Needed: the link between the pull handle's clevis and the front axle of a garden wagon, so that swinging the handle steers the wheels.

Take the kingpin axis as datum, x forward. The axle is a 25 mm square tube lying across at x = 0. Your piece bolts flat against its underside with two M10 bolts at y = +50 and -50. The kingpin's M12 nut, on a 24 mm washer, sits under the axle at the datum and is tightened from below after your piece is on. The clevis is 41 mm wide and 40 mm high; its flat back stands at x = 197 mm, centred 12.5 mm below the axle's underside, with the handle's pivot at x = 252.

A hard pull is 400 N, sloping up at 43 degrees. Mud, rain, painted. 30,000 a year.

Two bolts 100 mm apart and one clevis on the centre line suggest a U. I bend one length of 25 x 25 x 1.5 mm square tube through 180 degrees at 50 mm centre radius: the legs come out 100 mm apart, right on the bolts, and the nose is at the clevis. There is no joint in the load path except the clevis weld and the two bolts. The 75 mm between the legs leaves the kingpin nut open to a socket.

The pull's upward part is 273 N. At 252 mm from the bolts, shared by two legs, it makes 34 N·m in each. Through the 14.2 mm holes, about 500 mm³ remains, so the stress is 70 MPa and S235 will do.

Those holes take welded bushes, so the M10 bolts can't crush the thin wall. The legs run 18 mm past the holes, beyond the axle tube's edge, to seat fully under it.

The part in OpenSCAD (millimetres):

```openscad
// Yoke. Forward is -X here; the origin lies on the kingpin axis at the tube's mid-height, 12.5 below the axle's underside.

$fn = 192;
eps = 0.01;

LENGTH = 1092;
BOX_L = 965;
STRIP_T = 2;
LEAF_BORE = 4.6;
HINGE_OUT = LEAF_BORE / 2 + STRIP_T;
BED_L = round(BOX_L - 4 * HINGE_OUT);
AXLE_X = 310;
WELD_GAP = 0.2; // of a hole over what is welded into it
LATCH_TIP = 25;
TUBE = 25;
YOKE_T = 1.5;
TUBE_R = 3;
BEND_R = 50; // one radius for all tubes; the bends have no crease
YOKE_TAIL = 18;
BOLT_BUSH = [14, 1.5];
STEER = -6;
CLEVIS_BACK = 55;
CHEEK_D = 64;
PIVOT_X = (BED_L / 2 + LATCH_TIP + CHEEK_D / 2 + AXLE_X - LENGTH) / cos(STEER); // from the kingpin

YOKE_HOLE = BOLT_BUSH[0] + WELD_GAP;

bend_x = PIVOT_X + CLEVIS_BACK + TUBE / 2 + BEND_R;

module section(size, r) {
    translate([BEND_R, 0])
        offset(r = r)
            square(size - 2 * r, center = true);
}

// A U of square tube; extra lengthens both tails.
module swept(size, r, extra = 0) {
    translate([bend_x, 0, 0]) {
        rotate([0, 0, 90])
            rotate_extrude(angle = 180)
                section(size, r);
        for (side = [0, 1])
            mirror([0, side, 0])
                rotate([90, 0, 90])
                    linear_extrude(height = YOKE_TAIL - bend_x + extra)
                        section(size, r);
    }
}

module bolt_holes() {
    for (y = [-BEND_R, BEND_R])
        translate([0, y, 0])
            cylinder(d = YOKE_HOLE, h = 2 * TUBE, center = true);
}

module yoke() {
    difference() {
        swept(TUBE, TUBE_R);
        swept(TUBE - 2 * YOKE_T, TUBE_R - YOKE_T, eps);
        bolt_holes();
    }
}

yoke();
```
